Three of these cut the grass under a robotic mower, hung from a spinning disc. Radii are from the spindle.

- Each hangs on a shoulder screw at radius 84. The shoulder is 6 mm across and leaves a 1 mm gap between disc and screw head.
- The disc turns at 2,800 rpm and has a radius of 95.
- The cut must be at least 200 mm wide; a fixed guard surrounds it at radius 114.
- On hitting a stone or a foot, the part must give way completely and do little harm.
- Wet grass, sand and sap. Owners replace it themselves and expect long use from each one.
- The mowers leaving the plant need 150,000 a year, spares apart.

Little harm means little mass. A strip 35 × 18 × 0.6 mm weighs about 2.5 g, so at 27 m/s it carries about 1 J. It swings out by rotation alone: the pull on its pivot is 0.0025 × 0.093 × 293² = 20 N, plenty for grass and light for the hole.

The 6.2 mm hole lies 9 mm from one end. The other end reaches radius 110 and cuts 221 mm, inside the guard. Folded inward, the whole blade disappears under the disc. At 0.6 mm thick it has 0.4 mm of play in its gap and swings freely.

I blank it from 420 stainless, which resists sap and can be hardened, then harden it and grind both long edges at 20 degrees. Only one edge leads at a time. Turning the blade over brings the second into use.

The part in CadQuery (millimetres):

```python
"""Blade. The origin is the centre of its hole, on the lower face; the spindle lies 84 mm away toward -x."""

import math
import cadquery as cq

BLADE_LENGTH = 35
BLADE_WIDTH = 18
BLADE_THICK = 0.6
BLADE_EYE = 9
BLADE_BORE, BLADE_BEVEL = 6.2, 20


def lean(height, draft):
    return abs(height) * math.tan(math.radians(draft))


blade = (
    cq.Workplane("XY")
    .center(BLADE_LENGTH / 2 - BLADE_EYE, 0)
    .rect(BLADE_LENGTH, BLADE_WIDTH)
    .extrude(BLADE_THICK)
    .edges("|Z")
    .fillet(0.6)
    .faces("<Z")
    .workplane(origin=(0, 0, 0))
    .hole(BLADE_BORE)
)

for s in (-1, 1):  # both long edges are ground
    edge = [(s * BLADE_WIDTH / 2, 0), (s * (BLADE_WIDTH / 2 - 3), lean(3, BLADE_BEVEL)), (s * BLADE_WIDTH / 2, 2)]
    blade = blade.cut(cq.Workplane("YZ").polyline(edge).close().extrude(BLADE_LENGTH, both=True))

result = blade
```
